A toy's hand remote runs on two AAA cells side by side. At one end of the bay each cell needs its own contact, to which a lead is soldered.

Measured from the cell's axis, with the remote on its back:
- The bay's end wall has a slot for the contact. It ends 4.5 mm above the axis, where it is 0.44 mm thick and 7.92 mm wide. It is open at the bottom and widens toward it by 0.55° on each side.
- Plastic lips in front of the slot leave 7 mm clear for the cell.
- Above the slot, an opening 3 mm wide leads through the bay's roof, whose upper face is 6.7 mm above the axis. The lead is soldered 9.5 mm above the axis.
- One of the two contacts also has a Ø4.2 coil spring soldered on, which presses with about 3.6 N.
- Current: 0.1 A, in pulses. It must not rust in a damp playroom.
- 200,000 a year.

The wall behind takes the spring's force, so the contact can be a flat plate with no bends. It is blanked from 0.4 mm mild steel strip and nickel-plated, so that it resists rust and takes solder.

The plate is 8 mm wide, slightly more than the upper end of its slot, and pushes in from below until about its top 4 mm is tight. It is 9 mm high, from 4.5 mm above the cell's axis to 4.5 below, and the lips overlap each side by 0.5 mm. That leaves a flat face for the cell's nub or for the spring.

A tag 2.6 mm wide and 5.5 mm long passes through the roof's opening and ends 10 mm above the axis, clear of the plastic for soldering. Once the lead is on, it also keeps the plate from dropping out.

Corners are rounded to 0.3 mm, which spares the die. Two Ø1.2 holes, one in the plate and one in the tag, take the die's pilots.

The model, in OpenSCAD:

```openscad
/* Remote terminal, drawn upside down: y points down in the remote, and z from the wall toward the cell.
   The origin is the middle of the plate's upper edge, 4.5 mm above the cell's axis, on the face against the wall. */

$fn = 96;

CONTACT_T = 0.4;
CONTACT_H = 9;
SMALL_TERMINAL_W = 8;
TAG_W = 2.6;
TAG_L = 5.5;
CONTACT_R = 0.3;
eps = 0.01;

wide = SMALL_TERMINAL_W;
tag = 0;

// Rounds every corner of a flat shape, inner and outer, to radius r.
module rounded(r) {
    offset(r = r) offset(delta = -r)
        offset(r = -r) offset(delta = r)
            children();
}

// A contact plate, flat. The solder tag runs toward -y, with its middle at x = tag.
module contact_outline(wide, tag) {
    rounded(CONTACT_R) {
        translate([-wide / 2, 0])
            square([wide, CONTACT_H]);
        translate([tag - TAG_W / 2, -TAG_L])
            square([TAG_W, TAG_L + eps]);
    }
}

linear_extrude(height = CONTACT_T)
    difference() {
        contact_outline(wide, tag);
        translate([0, CONTACT_H - 1.3])
            circle(r = 0.6);  // the die's pilot
        translate([tag, 1.4 - TAG_L])
            circle(r = 0.6);
    }
```
